Behind each germicidal tube on a lamp tower is a recess with painted walls, which swallow the UV-C light that falls on them. This piece is to send that light out into the room.
- Recess: 918 mm long, floor 32 mm wide. Its two side walls are 29.7 mm wide and rise at 63.6° from the plane of the floor. Inner corners have a radius of 0.8 mm.
- Tube: 19 mm thick, axis 18 mm in front of the floor.
- Lamp holders' feet at both ends come within 2.5 mm of the floor.
- Leads pass through the floor at both ends, by either of two 12 mm holes 14 mm apart across the recess, centred 12 mm from the end. In the hole that is used, a silicone grommet with a 2.7 mm groove grips the recess's 2.2 mm wall and this piece together, and keeps the leads off their edges.
- Fastening: elastic silicone between this piece and the recess, whose walls lean outward and can't grip it.
- Warmth and UV-C for the life of the robot.
- Quantity: 1,800 a year.

Aluminium reflects UV-C well and doesn't age in it, so the liner is bright 1050-H14, polished after folding. The recess supports it everywhere, and 0.5 mm is enough. That also leaves 2 mm under the lamp holders' feet.

The shape is a floor with two wings, each bent up by 63.6° to lie on the side walls. The bend is 0.5 mm inside and so 1 mm outside, larger than the recess's 0.8 mm corner, which lets the sheet lie flat on the floor.

The wings end 1 mm short of the recess's edge, so no sharp sheet stands out where people wipe. In length the liner is 917 mm, 0.5 mm short at each end, and can't hold the end plates off.

One slot of 26 × 12 mm at each end uncovers both lead holes: 14 + 12 = 26 mm. The liner is symmetrical and fits either way up.

The part in FreeCAD (millimetres):

```python
"""Reflector. Lines a recess. X across, Y along the column from its foot, Z toward the lamp."""

import math
import FreeCAD as App
import Part
from FreeCAD import Vector

LAMPS = 6
COLUMN_AF, COLUMN_FACE, RECESS_R, RECESS_FLOOR = 200, 48, 72, 32
COLUMN_L = 918
LEAD_SLOT, LEAD_SLOT_Z, REFLECTOR_T = (26, 12), 12, 0.5


def slots(spots, size, depth):
    r = size[1] / 2
    h = size[0] / 2 - r
    cutters = []
    for x, y in spots:
        outline = Part.Wire([
            Part.LineSegment(Vector(x - h, y - r, 0), Vector(x + h, y - r, 0)).toShape(),
            Part.Arc(Vector(x + h, y - r, 0), Vector(x + h + r, y, 0), Vector(x + h, y + r, 0)).toShape(),
            Part.LineSegment(Vector(x + h, y + r, 0), Vector(x - h, y + r, 0)).toShape(),
            Part.Arc(Vector(x - h, y + r, 0), Vector(x - h - r, y, 0), Vector(x - h, y - r, 0)).toShape(),
        ])
        cutters.append(Part.Face(outline).extrude(Vector(0, 0, depth)))
    return cutters


SECTOR = math.radians(180 / LAMPS)
RECESS_LIP = (COLUMN_AF / 2 * math.cos(SECTOR) + COLUMN_FACE / 2 * math.sin(SECTOR),
              COLUMN_AF / 2 * math.sin(SECTOR) - COLUMN_FACE / 2 * math.cos(SECTOR))  # radial, across
RECESS_ANGLE = math.atan2(RECESS_LIP[0] - RECESS_R, RECESS_LIP[1] - RECESS_FLOOR / 2)

setback = 2 * REFLECTOR_T * math.tan(RECESS_ANGLE / 2)
half, ends = RECESS_FLOOR / 2 - setback, (0.5, COLUMN_L - 0.5)
wing = math.hypot(RECESS_LIP[0] - RECESS_R, RECESS_LIP[1] - RECESS_FLOOR / 2) - setback - 1


def on_bend(r, angle):
    """The point of the bend at a radius, an angle up from the floor."""
    return Vector(half + r * math.sin(angle), ends[0], 2 * REFLECTOR_T - r * math.cos(angle))


# Right half of the cross-section; the inside radius of the bend is one thickness
inner, outer = REFLECTOR_T, 2 * REFLECTOR_T
leg = Vector(math.cos(RECESS_ANGLE), 0, math.sin(RECESS_ANGLE)) * wing
floor_bottom, floor_top = Vector(0, ends[0], 0), Vector(0, ends[0], REFLECTOR_T)
outer_start, outer_end = on_bend(outer, 0), on_bend(outer, RECESS_ANGLE)
inner_start, inner_end = on_bend(inner, 0), on_bend(inner, RECESS_ANGLE)
profile = Part.Wire([
    Part.LineSegment(floor_bottom, outer_start).toShape(),
    Part.Arc(outer_start, on_bend(outer, RECESS_ANGLE / 2), outer_end).toShape(),
    Part.LineSegment(outer_end, outer_end + leg).toShape(),
    Part.LineSegment(outer_end + leg, inner_end + leg).toShape(),
    Part.LineSegment(inner_end + leg, inner_end).toShape(),
    Part.Arc(inner_end, on_bend(inner, RECESS_ANGLE / 2), inner_start).toShape(),
    Part.LineSegment(inner_start, floor_top).toShape(),
    Part.LineSegment(floor_top, floor_bottom).toShape(),
])
right = Part.Face(profile).extrude(Vector(0, ends[1] - ends[0], 0))
left = right.mirror(Vector(0, 0, 0), Vector(1, 0, 0))
reflector = right.fuse(left).removeSplitter()
reflector = reflector.cut(slots([(0, LEAD_SLOT_Z), (0, COLUMN_L - LEAD_SLOT_Z)], LEAD_SLOT, REFLECTOR_T))

result = reflector
Part.show(result)
```
